When someone pushes the button of a door lock, this piece must hold it in, and let go as soon as the latch's slide is drawn back. Taking the knob axis as datum, with x toward the latch, a flat bar runs along the axis with its rear edge at x = -2.5 mm and, once pushed, offers a square notch 2.8 mm wide and 2.7 mm deep there; the slide carries the piece in a gap 1.8 mm high beside its face, has a guiding wall at y = 12.3 mm, and has a slot from x = 9.2 to 13.3 mm, 6.4 mm wide, in which a 6.2 mm spring centred at y = 9 mm, 5.5 mm deep from the slide's face, presses toward +x with 3 N from x = 10 mm. The bar pushes back along the axis with up to 7 N, the notch's edges rub at every locking, and 100,000 pieces are needed a year.

The spring that is already there can do the work if the catch stands between it and the slide. I blank the catch from 1.5 mm DC01, which fits the 1.8 mm gap, and bend up one leg, 4.4 mm wide and 10.5 mm tall, so that it reaches right across the spring's end. The leg's rear face is at x = 10 mm. It has 1.8 mm of free travel in the slot, and that is the bite into the notch.

The body passes behind the bar as a strip 2.8 mm wide, with its working edge at x = -2.5 mm. When the slide moves back, the front of its slot takes the leg along and pulls the edge out of the notch. A small pad at y = 12.15 mm runs along the guiding wall. The edge rubs on the bar, so the piece is case-hardened before it is zinc plated.

CAD program (FreeCAD, mm):

```python
"""Catch."""

import math

import FreeCAD as App
import Part
from FreeCAD import Vector

SHOULDER_Y = 12.3
SPRING_Y = 9
SPRING_FLOOR = 10
BAR_W = 5
CATCH_T = 1.5
CATCH_HALF = 10.3

CATCH_BEND, CATCH_LEG, CATCH_LEG_W = 1, 10.5, 4.4


def catch_plan(end):
    """A bar behind the locking bar, an arm that runs forward to end, and a pad that runs along the slide's guiding wall."""
    edge, y0, y1, pad = -BAR_W / 2, SPRING_Y - CATCH_LEG_W / 2, SPRING_Y + CATCH_LEG_W / 2, SHOULDER_Y - 0.15
    return [(edge - 2.8, -CATCH_HALF), (edge, -CATCH_HALF), (edge, 4), (2, 4), (4, y0), (end, y0), (end, y1),
            (6.5, y1), (5.5, pad), (2.8, pad), (1.5, CATCH_HALF), (edge - 2.8, CATCH_HALF)]


def upright_edges(shape):
    return [e for e in shape.Edges if e.BoundBox.ZLength > CATCH_T / 2]


root = SPRING_FLOOR - CATCH_BEND
points = [Vector(x, y, 0) for x, y in catch_plan(root)]
plate = Part.Face(Part.makePolygon(points + points[:1])).extrude(Vector(0, 0, CATCH_T))
# corners of the pad
corners = [e for e in upright_edges(plate) if 1 < e.CenterOfMass.x < 7 and e.CenterOfMass.y > 10]
plate = plate.makeFillet(0.8, corners)
# corners of the bar and the arm
corners = [
    e for e in upright_edges(plate)
    if e.CenterOfMass.x < 0 or (e.CenterOfMass.x < 5 and e.CenterOfMass.y < 7)
]
plate = plate.makeFillet(1, corners)

outer = SPRING_FLOOR + CATCH_T
bend_z = CATCH_T + CATCH_BEND
top = CATCH_T + CATCH_LEG


def leg_point(x, z):
    return Vector(x, SPRING_Y + CATCH_LEG_W / 2, z)


def bend_arc(radius):
    """A quarter turn about the bend's axis, from the plate up to the leg."""
    d = radius * math.sqrt(0.5)
    return Part.Arc(
        leg_point(root, bend_z - radius),
        leg_point(root + d, bend_z - d),
        leg_point(root + radius, bend_z),
    ).toShape()


leg_profile = Part.Wire([
    Part.makeLine(leg_point(root - 1, 0), leg_point(root, 0)),
    bend_arc(CATCH_BEND + CATCH_T),
    Part.makeLine(leg_point(outer, bend_z), leg_point(outer, top)),
    Part.makeLine(leg_point(outer, top), leg_point(SPRING_FLOOR, top)),
    Part.makeLine(leg_point(SPRING_FLOOR, top), leg_point(SPRING_FLOOR, bend_z)),
    bend_arc(CATCH_BEND),
    Part.makeLine(leg_point(root, CATCH_T), leg_point(root - 1, CATCH_T)),
    Part.makeLine(leg_point(root - 1, CATCH_T), leg_point(root - 1, 0)),
])
leg = Part.Face(leg_profile).extrude(Vector(0, -CATCH_LEG_W, 0))

result = plate.fuse(leg).removeSplitter()
Part.show(result)
```
